A robot's laser scanner spins at 300 rpm on this part, which hangs on one ball bearing and is driven by a cord. Heights are from the bearing's lower face, places from the spin axis with y rearward; mm.

- Bearing 6804: outside 32, width 7; the inner ring stands still.
- Round belt, 1.5 thick, its middle at height 2.0, from a motor pulley of 10 pitch diameter. The motor turns at 1,800 rpm.
- Range finder: its base must lie at height 10; tapped M2.5 at (±13, -18.5). A coil 15 across passes down the middle. A light gate, 4 wide, hangs down from y -20 to -26.
- Fixed toothed ring for the gate: radius 22.4 to 23.6, rising to 1.5. Base plate at -1.5.
- Hood: 61 across, on the same face, with pilots for 2.2 screws at (±21, 11).
- Everything must turn inside a radius of 33.5.
- 60,000 a year.

1,800 to 300 rpm is 6:1, so the belt needs a pitch diameter of 60 mm here. The disc's own rim provides it, and belt wheel and table become one PC-ABS moulding, 61.6 mm across. Two slides close round the vee groove. The belt runs within the bearing's width, 1.5 mm from its middle, so its pull hardly tips the head.

The table is 2 mm thick with its face at height 10. A collar under it holds the bearing's outer ring in a 32.1 mm seat, which leaves a film for adhesive. The ring meets a shoulder at height 7. The collar starts at 0.2 and stays clear of the base.

Between collar and rim an open channel, from radius 18 to 27.7, lets the toothed ring and the gate pass each other. The rim reaches down to -0.5, which also shades the gate from daylight.

A middle hole 16 mm across clears the coil, and a slot of 4.6 x 6.6 mm clears the gate. Four holes take the screws of range finder and hood from below.

The part in CadQuery (millimetres):

```python
"""Lidar turntable. Here z counts from the floor under the robot; the bearing's lower face lies at z = 58.5."""

from math import radians, tan
import cadquery as cq

LEAD_IN = 1.5
SMALL_CLEAR = 2.5
BEARING, BEARING_Z, BELT_Z, BELT_D, PULLEYS = (20, 32, 7), 58.5, 60.5, 1.5, (10, 60)  # bearing 6804
TABLE_Z = 66.5
TABLE_T = 2
CODE_R = 23
HOOD_SCREWS = [(21, 11), (-21, 11)]
RANGER_SCREWS = [(13, -18.5), (-13, -18.5)]


def turned(*profile):
    """A profile of (r, z) points, revolved about z."""
    return cq.Workplane("XZ").polyline(profile).close().revolve(360, (0, 0), (0, 1))


def seat(d, root, mouth, angle=LEAD_IN, land=2.8):
    """A moulded seat about z: a straight land at its root, and draft from there to its mouth."""
    end = root + (land if mouth > root else -land)
    mouth_r = d / 2 - abs(mouth - end) * tan(radians(angle))
    return turned((0, root), (d / 2, root), (d / 2, end), (mouth_r, mouth), (0, mouth))


def belt_groove(pitch):
    """A vee in which the cord's middle runs on the pitch diameter."""
    r, half = pitch / 2, BELT_D / 2
    return turned((r - half, BELT_Z - 0.43), (r + 1.2, BELT_Z - 1.56), (r + 1.2, BELT_Z + 1.56), (r - half, BELT_Z + 0.43))


r, ring, top, low, mouth = PULLEYS[1] / 2, BEARING[1] / 2, TABLE_Z + TABLE_T, BELT_Z - 2.5, BEARING_Z + 0.2
table = (
    turned((8, top), (r + 0.65, top), (r + 0.8, low), (r - 2.2, low), (r - 2.3, TABLE_Z), (ring + 2.1, TABLE_Z), (ring + 2, mouth), (ring + 0.4, mouth),
           (ring - 1.1, mouth + 1.5), (ring - 1.7, TABLE_Z), (8, TABLE_Z))
    .cut(seat(BEARING[1] + 0.1, BEARING_Z + BEARING[2], mouth, -LEAD_IN))
    .cut(belt_groove(PULLEYS[1]))
)
table = (
    table.copyWorkplane(cq.Workplane("XY", origin=(0, 0, top)))
    .center(0, -CODE_R).rect(4.6, 6.6).cutBlind(-TABLE_T)
    .copyWorkplane(cq.Workplane("XY", origin=(0, 0, top)))
    .pushPoints(HOOD_SCREWS).circle(SMALL_CLEAR / 2).cutBlind(-TABLE_T)
    .copyWorkplane(cq.Workplane("XY", origin=(0, 0, top)))
    .pushPoints(RANGER_SCREWS).circle(2.8 / 2).cutBlind(-TABLE_T)
)

result = table
```
